One shaft tilts both cameras of an inspection head together, through ±90°. Positions run along it from the head's middle, in mm. The tilt drive is hollow, bored 16, and fills +2 to +36; its output face at +2 has four M3 threads on a 24 circle. A ball bearing 15 × 24 × 5 lies between -42 and -37, and lip seals for 15 mm run at ±42 to ±45. Each camera, about 1 kg and centred at ±91, has a collar bored 15 from ±45.5 to ±66. A bar 6 wide at ±48.75, its face 6.8 from the axis, must key the collar, and an O-ring 12.5 × 1.5 at ±61 must seal it. Both cameras' cables, 2.5 thick, enter between -37 and -3 and leave at the ends. The drive gives 11 N m at peak. Rain reaches the shaft between each seal and O-ring; 50 a year.

Since the cables must tilt with the cameras, the shaft is a tube: 15 mm outside to suit bearing and seals, bored 10.5 mm. I turn it from stainless 303, because rain reaches it beside the cameras and the seals run on bare metal. The journals are ground.

A 32 mm flange, 5 mm thick, bolts to the drive's output face, and a 16 mm pilot centres it in the drive's bore. From there the shaft passes right through the drive to the left camera. On the right it runs in the ball bearing.

The cables enter through a slot of 7 × 26 mm between bearing and flange. It is the weakest place in torsion, but the drive's full 11 N m reaches it only if the right camera is blocked.

Each end has a flat, 6 mm wide and 6.8 mm from the axis, where the collar's bar lies and fixes the camera both round and along the shaft. Outside it, a groove takes the O-ring. The ends are chamfered inside, so they don't cut the cables, which lie still there. Over the slot's edges the cables bend at every tilt, and sharp edges would chafe them through: these are rounded by 0.5 mm, inside and out.

The model, in build123d:

```python
"""Tilt shaft. x points up."""

import math
from build123d import *

CLEAR = {2.5: 2.9, 3: 3.4, 4: 4.5, 5: 5.5, 6: 6.6, 8: 9}
SLIP = 0.02
SEAT = 0.005  # on the radius: k5 journals and N7 housings of ball bearings


def circle_of(radius, count, start=0):
    return [(radius * math.cos(math.radians(start + 360 * k / count)), radius * math.sin(math.radians(start + 360 * k / count))) for k in range(count)]


def across(points):
    """Points and their mirror images across v = 0."""
    return [*points, *((p[0], -p[1], *p[2:]) for p in points[::-1] if p[1])]


SERVO_L = 27
SERVO_OUT = 7
SERVO_BORE = 8
SERVO_OUT_BOLTS = circle_of(12, 4, 45)
HEAD_WALL_X = 34
TILT_SERVO_X = HEAD_WALL_X + 2
SHAFT_FLAT = 6.8
SHAFT_FLAT_X = 48.75
SHAFT_FLAT_W = 6
SHAFT_END = 66
SHAFT_GROOVES = [(6.35, way * 61 - 1.05, way * 61 + 1.05) for way in (-1, 1)]  # root radius and z, for an O-ring 12.5 x 1.5 in each collar's sleeve
TILT_FLANGE = TILT_SERVO_X - SERVO_L - SERVO_OUT
TILT_SHAFT = [(5.25, -SHAFT_END, 0.8), (7.5 + SEAT, -SHAFT_END, 0.5), (7.5 + SEAT, TILT_FLANGE - 5), (16, TILT_FLANGE - 5, 0.4), (16, TILT_FLANGE, 0.4), (SERVO_BORE - SLIP / 2, TILT_FLANGE),
              (SERVO_BORE - SLIP / 2, TILT_FLANGE + 5), (7.5 + SEAT, TILT_FLANGE + 6), (7.5 + SEAT, SHAFT_END, 0.5), (5.25, SHAFT_END, 0.8)]
XY, YZ, XZ = Plane.XY, Plane.YZ, Plane.XZ  # the normal of XZ is -y
CUT = Mode.SUBTRACT
MIDDLE = [(0, 0)]


def shape(points):
    """A polygon; a third number rounds that corner."""
    with BuildSketch(mode=Mode.PRIVATE) as sketch:
        Polygon(*(p[:2] for p in points), align=None)
        for radius in {p[2] for p in points if len(p) > 2}:
            fillet([v for v in sketch.vertices() if any(p[2:] == (radius,) and math.dist(p[:2], (v.X, v.Y)) < 1e-6 for p in points)], radius)
    return sketch.sketch


def oblong(width, height, radius=0, at=MIDDLE):
    with BuildSketch(mode=Mode.PRIVATE) as sketch:
        with Locations(*at):
            if radius * 2 >= min(width, height):
                SlotOverall(max(width, height), min(width, height), rotation=90 * (height > width))
            elif radius:
                RectangleRounded(width, height, radius)
            else:
                Rectangle(width, height)
    return sketch.sketch


def discs(diameter, at=MIDDLE):
    with BuildSketch(mode=Mode.PRIVATE) as sketch:
        with Locations(*at):
            Circle(diameter / 2)
    return sketch.sketch


def slab(sketch, z0, z1, plane=XY, mode=Mode.ADD, taper=0):
    sketch = shape(sketch) if isinstance(sketch, list) else sketch
    return extrude(plane.offset(z0).location * sketch, amount=abs(z1 - z0), dir=plane.z_dir * math.copysign(1, z1 - z0), taper=taper, mode=mode)


def holes(diameter, z0, z1, at=MIDDLE, plane=XY):
    slab(discs(diameter, at), z0, z1, plane, CUT)


def chamfered(profile):
    """A turned profile with its chamfers worked out."""
    points = []
    for before, point, after in zip(profile[-1:] + profile, profile, profile[1:] + profile[:1]):
        if len(point) < 3:
            points.append(point)
            continue
        for other in (before, after):
            share = point[2] / math.dist(point[:2], other[:2])
            points.append(tuple(a + (b - a) * share for a, b in zip(point[:2], other)))
    return points


def turned(profile, at=MIDDLE, plane=XY, mode=Mode.ADD):
    solid = revolve(XZ.location * (shape(chamfered(profile)) if isinstance(profile, list) else profile), Axis.Z, mode=Mode.PRIVATE)
    add([plane.location * Pos(*p) * solid for p in at], mode=mode)


def ring(inner, outer, z0, z1, edge=0):
    return [(r, z, edge) if edge and r else (r, z) for r, z in ((inner, z0), (outer, z0), (outer, z1), (inner, z1))]


with BuildPart() as shaft:
    turned(TILT_SHAFT, plane=XY.rotated((0, 0, 180)))  # the solid's seam lies opposite the slot, clear of its rounded edges
    holes(CLEAR[3], TILT_FLANGE - 5, TILT_FLANGE, SERVO_OUT_BOLTS)
    slab(oblong(7, 26, 3.5, [(0, -21)]), 0, 8, YZ, CUT)  # the cameras' cables go in here
    slot_edges = [e for e in shaft.edges() if e.center().X > 0 and -35 < e.center().Z < -7 and abs(e.tangent_at(0.5).X) < 0.9]  # without the short ones through the wall
    fillet(slot_edges, 0.5)  # inside and out: the cables bend over them at every tilt
    slab(oblong(20, SHAFT_FLAT_W, 0, across([(0, SHAFT_FLAT_X)])), SHAFT_FLAT, 8, YZ, CUT)  # for the collars' clamps
    for root, z0, z1 in SHAFT_GROOVES:
        turned(ring(root, 8, z0, z1), mode=CUT)

result = shaft.part
```
